- Takes the motor's drive in a servo and passes it to a small steel pinion on the same axis.
- Datum: the pinion's lower end, on its axis.
- The steel pinion has 12 teeth, module 0.3, 20 degrees, shift +0.4. From 0 to 0.8 they are cut down to 3.9 mm across; above that they are full, 4.44 mm.
- The brass motor pinion stands 9.0 mm away, from -0.9 to 1.1: 10 teeth, module 0.3, 20 degrees, shift +0.4. The ratio is 5:1.
- The next wheel passes overhead at 1.2. A bush lies 0.1 below the datum.
- Stall: 7 N at the teeth, 0.046 N m to the pinion. Up to 4,880 rpm, reversing often.
- Grease; 50,000 a year.

At 5:1 the wheel has 50 teeth and is 15.36 mm across. With 7 N on a 0.8 mm face, 7 / (0.8 x 0.3) = 29 MPa before the form factor, aluminium is strong enough, and it keeps this fast wheel light. Hard anodising gives the teeth a wearing surface.

The coating thickens each tooth, so the teeth are cut 0.06 mm thin and still mesh with some backlash.

The hole is broached to the shape of the pinion's short teeth, 0.03 mm tight across their tips, and pressed on. It must be plugged while the wheel is anodised: a coating 0.03 mm thick builds up by half of that on each face, which would close the hole by 0.03 mm and double the interference to 0.06 mm. Twelve teeth then carry the torque, and the full teeth above form a shoulder that sets the wheel square. Between the teeth the hole stays at 3.3 mm, clear of the pinion's 3.09 mm root, so that only tips and flanks grip. The disc is flat, as thick as the short teeth are long, and leaves 0.4 mm below the next wheel.

The model, in CadQuery:

```python
"""First wheel."""

import math
import cadquery as cq


class Gear:
    def __init__(self, module, teeth, pressure, shift, backlash):
        self.module = module
        self.teeth = teeth
        self.pressure = pressure
        self.shift = shift
        self.backlash = backlash


PINION_THIN = 0.01  # how much thinner a pinion's teeth are cut; the wheels' are cut thinner still, for their hard anodising
FAST = (20, 0.4, 0.06)


def stage(module, small, large, pressure, shift, thin):
    return Gear(module, small, pressure, shift, PINION_THIN), Gear(module, large, pressure, -shift, thin)


WHEEL_1 = stage(0.3, 10, 50, *FAST)[1]
PINION_1 = stage(0.3, 12, 48, *FAST)[0]
FACE_1 = 0.8
STUB_1 = 3.9
STUB_GRIP = 0.03
PILOT_1 = 3.3


def tip_d(gear):
    return gear.module * (gear.teeth + 2 + 2 * gear.shift)


def root_d(gear):
    return gear.module * (gear.teeth - 2.5 + 2 * gear.shift)


def polar(radius, degrees):
    return radius * math.cos(math.radians(degrees)), radius * math.sin(math.radians(degrees))


def half_tooth(gear, radius, fatter=0):
    """Half the angle that an involute tooth takes up at a radius, in degrees."""
    pressure, pitch_r = math.radians(gear.pressure), gear.module * gear.teeth / 2
    thickness = gear.module * (math.pi / 2 + 2 * gear.shift * math.tan(pressure)) - gear.backlash + fatter
    roll = math.acos(min(pitch_r * math.cos(pressure) / radius, 1))
    return math.degrees(thickness / 2 / pitch_r + math.tan(pressure) - pressure - math.tan(roll) + roll)


def toothed(gear, outer=None, inner=None, fatter=0):
    """A gear's outline, with a tooth on +x; outer and inner cut its teeth short."""
    tip, root, pitch = (outer or tip_d(gear)) / 2, (inner or root_d(gear)) / 2, 360 / gear.teeth
    flank = [(r, half_tooth(gear, r, fatter)) for r in (root + (tip - root) * k / 4 for k in range(5))]
    outline = cq.Workplane("XY").moveTo(*polar(root, -flank[0][1]))
    for k in range(gear.teeth):
        turn = k * pitch
        outline = (
            outline.spline([polar(r, turn - a) for r, a in flank[1:]], includeCurrent=True)
            .threePointArc(polar(tip, turn), polar(tip, turn + flank[-1][1]))
            .spline([polar(r, turn + a) for r, a in reversed(flank[:-1])], includeCurrent=True)
            .threePointArc(polar(root, turn + pitch / 2), polar(root, turn + pitch - flank[0][1]))
        )
    return outline.close()


def stub_hole(pinion, stub, pilot):
    """The broached hole that grips a pinion's stub teeth."""
    return toothed(pinion, stub - STUB_GRIP, pilot, -STUB_GRIP / 2)


def wheel(gear, face, pinion, stub, pilot):
    return toothed(gear).extrude(face).cut(stub_hole(pinion, stub, pilot).extrude(face))


result = wheel(WHEEL_1, FACE_1, PINION_1, STUB_1, PILOT_1)
```
